Job: turn the pull of a car door's inside handle through a right angle and push the latch's opening lever with it.

Datum: the lever's pivot, a 5 mm rivet shoulder on a steel flange. The lever moves parallel to the flange.

- The handle's rod hooks in at (-21, 4.8) and needs a 6.5 mm hole. It pulls the lever anticlockwise with up to 150 N.
- The lug to be pushed has its near face at x = -8.5 and spans y = 13.7 to 22.2. It must move about 8 mm towards -x.
- At rest the lever leans on a nylon wall at about x = 1, above y = 18.
- No spring of its own: the lug pushes it back.
- Inside a wet door. Cost matters. 200,000 a year.

All contacts lie in one plane, so a flat bell crank is enough: pierced and blanked from 2 mm DC01 and zinc plated.

One arm takes the rod 21.5 mm from the pivot. The other is a finger that reaches y = 23, past the top of the lug, and fills the space between lug and wall from x = -8.4 to 1. It therefore starts 0.1 mm from the lug, and almost no handle travel is lost. Its other edge is the rest stop.

With 150 N on the rod the finger pushes with about 150 N at first and 200 N at full swing, where its tip has come closer to the pivot's level. At its root, about 8.4 mm wide, that bends it with some 50 MPa. Soft sheet carries this, so the lever needs no hardening, which keeps it cheap. The pivot hole is 5.25 mm, for 0.25 mm of play.

The part in OpenSCAD (millimetres):

```openscad
// Inside lever.

$fn = 96;

T = 2;
LEVER_PIVOT = 5.25;
// [x, y, corner radius]
INSIDE_LEVER = [
    [-25.5, -0.5, 3],
    [4, -9.5, 7],
    [9, 1, 7],
    [1, 13, 6],
    [1, 23, 2],
    [-8.4, 23, 2.6],
    [-8.4, 17, 3],
    [-6, 7.5, 3],
    [-16, 11.5, 10],
    [-24, 12, 4],
    [-28, 6, 4]
];
// [centre, diameter]
INSIDE_HOLES = [[[0, 0], LEVER_PIVOT], [[-21, 4.8], 6.5]];

thickness = T;
holes = INSIDE_HOLES;

function xy(c) = [c[0], c[1]];
function unit(v) = v / norm(v);

// Arc of radius r, tangent to both sides of the corner at p
function corner_arc(before, p, after, r) =
    let (
        u = unit(before - p),
        v = unit(after - p),
        half = acos(u * v) / 2,
        centre = p + unit(u + v) * r / sin(half),
        first = p + u * r / tan(half) - centre,
        start = atan2(first[1], first[0]),
        sweep = sign(cross(v, u)) * (180 - 2 * half),
        steps = max(1, ceil(abs(sweep) * $fn / 360))
    )
    [for (i = [0 : steps])
        let (a = start + sweep * i / steps)
        centre + r * [cos(a), sin(a)]];

module rounded_polygon(corners) {
    n = len(corners);
    polygon([
        for (i = [0 : n - 1])
            each corner_arc(
                xy(corners[(i + n - 1) % n]),
                xy(corners[i]),
                xy(corners[(i + 1) % n]),
                corners[i][2]
            )
    ]);
}

module piece() {
    translate([0, 0, -thickness])
        linear_extrude(height = thickness)
            difference() {
                rounded_polygon(INSIDE_LEVER);
                for (hole = holes)
                    translate(hole[0])
                        circle(d = hole[1]);
            }
}

piece();
```
